A hollow ornamental link, closed from two half shells, needs a loop at its lower end for the pendant's ring. Datum: the centre of the link's round boss, y up, z through its thickness, seam at z = 0.

- The boss's wall is 0.3 mm thick, 1.5 mm outside radius. Inside it is clear to z = ±2.0, and upward to at least y = 0.8.
- At the bottom the wall has a slot, 1.4 mm wide and 2.9 mm high, centred on the seam.
- The loop is laid in one half before the other closes over it, then hard-soldered with the seam.
- A ring of 1.4 mm wire hangs in the loop and swings freely.
- The pull is 25 N downward. The loop must stay in even if its solder is poor.
- 20,000 a year, rose gold in colour.

Because the shells close over it, the loop can be wider inside the wall than the slot it passes through. It is an omega of 1.3 mm brass wire, plated rose gold after soldering, standing in the plane of the slot.

The two legs pass the wall side by side, 0.1 mm apart and 2.7 mm high together, in the slot's 2.9 mm. Behind the wall they splay through 85° at a centre-line radius of 1.3 mm. Their ends reach z = ±1.9, about 0.5 mm beyond the slot's ends, so the hooks hold without solder and still fit under the shells.

Below, the bow has a centre-line radius of 2.2 mm, which leaves an opening 3.1 mm across for the 1.4 mm ring. Each leg carries 12.5 N, 1.5 mm inside the bow's widest point: 19 N·mm, or 87 MPa. That is close to what brass bears once hard-soldering has softened it, so samples must be pulled. A bender makes the whole shape from tangent arcs.

CAD program (CadQuery, mm):

```python
"""Fan loop, drawn upside down: the origin is the bow's centre, 4.22 mm below the boss's, with y down and x through the link's thickness."""

from math import acos, cos, degrees, radians, sin, sqrt
import cadquery as cq

SEAM = 0.1  # between the two legs, where they pass the wall
EYE_WIRE = 1.3
LOOP_R, LOOP_BEND, LOOP_HOOK = 2.2, EYE_WIRE, 85  # the link's loop: its ends pass the wall side by side and splay behind it
LOOP_SPLAY = LOOP_BEND + (EYE_WIRE + SEAM) / 2  # centre of each hook, across
LOOP_NECK = sqrt((LOOP_R + LOOP_BEND) ** 2 - LOOP_SPLAY**2)  # and along


def loop_path():
    """An omega: a round bow that runs into a hook at each end."""
    bow = degrees(acos(LOOP_SPLAY / (LOOP_R + LOOP_BEND)))

    def hook(side, angle):
        a = radians(angle)
        return side * (LOOP_SPLAY - LOOP_BEND * cos(a)), -LOOP_NECK + LOOP_BEND * sin(a)

    middle = (bow - LOOP_HOOK) / 2
    return (
        cq.Workplane("XY")
        .moveTo(*hook(1, -LOOP_HOOK))
        .threePointArc(hook(1, middle), hook(1, bow))
        .threePointArc((0, LOOP_R), hook(-1, bow))
        .threePointArc(hook(-1, middle), hook(-1, -LOOP_HOOK))
        .wire()
        .val()
    )


path = loop_path()
diameter = EYE_WIRE

result = (
    cq.Workplane(cq.Plane(origin=path.startPoint(), xDir=(0, 0, 1), normal=path.tangentAt(0)))
    .circle(diameter / 2)
    .sweep(path)
)
```
